Two infrared emitters and one receiver, 10 mm apart in a row on a small board, let a toy robot follow a hand; this part holds their windows and must keep the emitters' light from reaching the receiver inside the chest. Taking the board's front face as datum, two chest bosses for 2.3 mm screws end 1.5 mm ahead of it, 19 mm either side of the middle, the chest's inner wall lies 10.15 mm ahead and its outer face 11.6 mm, both at the windows' middle and leaning back about 10° toward the top, with three 6.6 mm holes opposite the diodes. Each window is a dark cap 4.3 mm across that stands 3.8 mm out from a 5.8 mm flange 1.1 mm thick, put in from behind; indoor use, 100,000 a year.

Stray light is the whole problem, so each diode gets a closed cell of its own in black ABS. The cells are 8.8 × 8.4 mm, which at a 10 mm pitch leaves 1.2 mm walls between them, and they open toward the board so that one mould pull forms them.

A wall alone wouldn't do, since light could still cross behind the chest's skin. Each cell therefore continues forward in a 6.4 mm sleeve that enters the chest's hole with 0.1 mm of clearance all round. Its 4.4 mm bore takes the cap, whose flange is cemented against the 1.1 mm front wall. The cap's end lies 0.4 mm inside the sleeve's, about 1 mm inside the chest's face. The leaning inner wall sets the sleeve's length: it lies 10.7 mm ahead of the board at the sleeve's lower edge, so a 2.7 mm sleeve, flush with the cap, would end 10.6 mm ahead, stop 0.1 mm short of the hole there and leave a slit for stray light. The sleeves are therefore 3.1 mm long and end 11 mm ahead; they enter by 0.3 mm at the bottom and still end just inside the chest's face at the top. A 1.5 mm flange reaches out to the two bosses and is clamped between them and the board, so the same screws hold both.

The model, in FreeCAD:

```python
"""Sensor holder, in the robot's frame: the robot faces -y, z is up, and the board's front face lies at y = -22.5."""

import FreeCAD as App
import Part
from FreeCAD import Vector
from math import radians, sqrt, tan

SMALL = 2.3
WINDOW_Z, WINDOW_PITCH, WINDOW_D = 212, 10, 6.6
SLEEVE_Y = -33.5    # the sleeves' square ends, past the chest's leaning inner wall even at their lower edge
SENSOR_Y = (-30.4, -22.5)
SENSOR_SCREW_X = 19
CAP_D = 4.4
HOLDER_WALL = 1.1


def rectangle(u0, u1, v0, v1, radius, y):
    """A rounded outline in the plane (x, z) at y."""
    r, k = radius, radius * (1 - sqrt(0.5))
    p = [Vector(u, y, v) for u, v in (
        (u0 + r, v0), (u1 - r, v0), (u1 - k, v0 + k),
        (u1, v0 + r), (u1, v1 - r), (u1 - k, v1 - k),
        (u1 - r, v1), (u0 + r, v1), (u0 + k, v1 - k),
        (u0, v1 - r), (u0, v0 + r), (u0 + k, v0 + k),
    )]
    edges = []
    for i in range(0, 12, 3):
        edges.append(Part.LineSegment(p[i], p[i + 1]).toShape())
        edges.append(Part.Arc(p[i + 1], p[i + 2], p[(i + 3) % 12]).toShape())
    return Part.Wire(edges)


def pad(y, u0, u1, v0, v1, radius, height, draft=0.7):
    """A rounded rectangle raised from y toward the front, its sides leaning in by draft degrees."""
    outline = rectangle(u0, u1, v0, v1, radius, y)
    if not draft:
        return Part.Face(outline).extrude(Vector(0, -height, 0))
    by = height * tan(radians(draft))
    top = rectangle(u0 + by, u1 - by, v0 + by, v1 - by, radius - by, y - height)
    return Part.makeLoft([outline, top], True, True)


def rod(start, end, d):
    """A cylinder between two points."""
    axis = Vector(*end) - Vector(*start)
    return Part.makeCylinder(d / 2, axis.Length, Vector(*start), axis)


def make_sensor_holder():
    """Three cells, with sleeves that enter the chest's holes, keep the emitters' light from the receiver."""
    front, back = SENSOR_Y
    plate = pad(back, -SENSOR_SCREW_X - 3.4, SENSOR_SCREW_X + 3.4, WINDOW_Z - 5.6, WINDOW_Z + 5.6, 3, 1.5, 0)
    solids = [pad(back, -WINDOW_PITCH - 5.6, WINDOW_PITCH + 5.6, WINDOW_Z - 5.4, WINDOW_Z + 5.4, 2, back - front)]
    cuts = []
    for x in (-WINDOW_PITCH, 0, WINDOW_PITCH):
        cuts.append(pad(back, x - 4.4, x + 4.4, WINDOW_Z - 4.2, WINDOW_Z + 4.2, 0.8, back - front - HOLDER_WALL))
        solids.append(rod((x, front, WINDOW_Z), (x, SLEEVE_Y, WINDOW_Z), WINDOW_D - 0.2))
        cuts.append(rod((x, front + 2, WINDOW_Z), (x, SLEEVE_Y - 1, WINDOW_Z), CAP_D))
    cuts += [rod((x, back + 1, WINDOW_Z), (x, back - 2, WINDOW_Z), SMALL + 0.3) for x in (SENSOR_SCREW_X, -SENSOR_SCREW_X)]
    holder = plate.multiFuse(solids).removeSplitter()
    for tool in cuts:
        holder = holder.cut(tool)
    return holder.removeSplitter()


result = make_sensor_holder()
Part.show(result)
```
